At each end of a drone's arm, this part carries two motors, one above and one below. Measure along the arm from the motors' axis, outward positive. A socket of 50.3 mm bore on the arm holds the part from −268 to −223 mm, by glue that fills the gap, with a 5 mm dowel as a backup from below at −259. Split clamps for a 50 mm round, 14 mm wide, sit at ±26. M5 screws enter the inner clamp level from both sides and reach to 23.6 mm from the axis. Two motor controllers clamp round it between −187 and −105.

The motors lift up to 1 kN together. Four 8 mm power leads and two 4 mm signal leads run through the inside and must not be touched by a screw. It works in rain, and 240 are made a year.

Everything here clamps on a 50 mm round and leads run inside, so the part is a tube. I saw it from 50 x 2 mm 7075-T6, 311 mm long. Metal takes the squeeze of the clamps and the cross holes better than a thin carbon tube would.

The worst bending is at the socket's mouth, 223 mm from the lift: 1 kN × 223 mm = 223 N m. The tube's section modulus is 3,480 mm³, which gives 64 MPa, far below the alloy's yield. At the motors' axis the tube gives by about 0.6 mm.

The bore is 46 mm, so the wall's inner face lies 23 mm from the axis. The M5 screws end at 23.6 mm. Their tips enter the 5.1 mm cross holes and key the clamp against turning, yet stay clear of the leads. One 5 mm hole underneath takes the dowel. Both are drilled in one jig, so that the motors stand upright. Hard anodising protects the clamped surface.

CAD program (build123d, mm):

```python
"""Stub."""

from build123d import *

ROTOR_X = 887
DOWEL_D = 5
TUBE_X = 584
STUB_DOWEL = 44
STUB_D, STUB_WALL, STUB_FROM, STUB_TO = 50, 2, 619, 930
CLAMP_X = 26
LOW = (Align.CENTER, Align.CENTER, Align.MIN)
CUT = Mode.SUBTRACT
X, Y, Z = Vector(1, 0, 0), Vector(0, 1, 0), Vector(0, 0, 1)


def aim(at, way, x=None):
    """A place whose z points along way."""
    return Plane(origin=at, z_dir=way, x_dir=x).location


def bosses(points, way, d, length, mode=Mode.ADD):
    with Locations(*[aim(p, way) for p in points]):
        Cylinder(d / 2, length, align=LOW, mode=mode)


def holes(points, way, d, depth):
    bosses(points, way, d, depth, CUT)


def tube(d, wall, start, end):
    bosses([(start, 0, 0)], X, d, end - start)
    holes([(start, 0, 0)], X, d - 2 * wall, end - start)


with BuildPart() as stub:
    tube(STUB_D, STUB_WALL, STUB_FROM - ROTOR_X, STUB_TO - ROTOR_X)
    holes([(-CLAMP_X, -STUB_D, 0)], Y, 5.1, 2 * STUB_D)
    holes([(TUBE_X + STUB_DOWEL - ROTOR_X, 0, 0)], -Z, DOWEL_D, STUB_D)

result = stub.part
```
